Lower half of a cargo drone's landing leg. Distances run down the leg from the end of the fitting above it.

- The upper leg, a 35 mm tube with a 3 mm wall that may be tapped, reaches 120 mm into this part. The two must separate with a hex key.
- A fitting with a 40.2 mm bore, 44 mm long, grips it round 301 mm and must not slip along it.
- The skid's fitting has a 40.2 mm socket from 662 mm to its floor at 705.6 mm.
- The leg leans 24.5° outward. A hard landing pushes up with 2.7 kN at 724 mm, which bends the leg in the plane of its lean.
- It lives near the ground, among grit and knocks.
- 240 a year; mass counts.

Slipped over the upper leg and into 40.2 mm sockets, this wants to be a straight 40 mm tube. A 2.3 mm wall leaves a 35.4 mm bore, which slides over the upper leg with 0.4 mm of play.

Bending is worst where the upper leg ends. There the landing's 1.12 kN across the leg acts over 604 mm, giving 676 N m; on a section of 2,429 mm³ that is 278 MPa. This calls for 7075-T6, not a softer alloy.

Two 5.5 mm holes, 30 and 90 mm from the top, take M5 screws into the upper leg. They lie at the side, where bending hardly stretches the wall. One 4.9 mm rivet hole at 301 mm fixes the middle fitting; it is on the outer face, which a landing compresses.

The tube is sawn to 705.6 mm, to stand on the socket's floor, then drilled in a jig and anodised.

The part in CadQuery (millimetres):

```python
"""Lower leg. x runs down the leg; the fitting above ends, and this tube begins, at x = 327. z points out of the leg's outer face."""

from math import cos, radians
import cadquery as cq

CLEAR = {3: 3.4, 4: 4.5, 5: 5.5, 6: 6.6, 8: 9}
rivet_hole = 4.9
stub_height = 985
leg_lean = 24.5
lower_d, lower_wall, lower_start = 40, 2.3, 327
rung_at = 628
splice_screws = (357, 417)  # they lie at the side, where a landing hardly stretches the leg; undone, they free it from the upper leg
foot_d = 58
skid_at = (stub_height - foot_d / 2) / cos(radians(leg_lean))
skid_tee_floor = 18
lower_end = skid_at - skid_tee_floor

tube = (
    cq.Workplane("YZ", origin=(lower_start, 0, 0))
    .circle(lower_d / 2)
    .circle(lower_d / 2 - lower_wall)
    .extrude(lower_end - lower_start)
)

rivet = (
    cq.Workplane("XY", origin=(rung_at, 0, lower_d / 2))
    .circle(rivet_hole / 2)
    .extrude(-(lower_wall + 1))
)

splice_holes = (
    cq.Workplane("XZ", origin=(0, -lower_d / 2, 0))
    .pushPoints([(x, 0) for x in splice_screws])
    .circle(CLEAR[5] / 2)
    .extrude(-(lower_wall + 1))
)

result = tube.cut(rivet).cut(splice_holes)
```
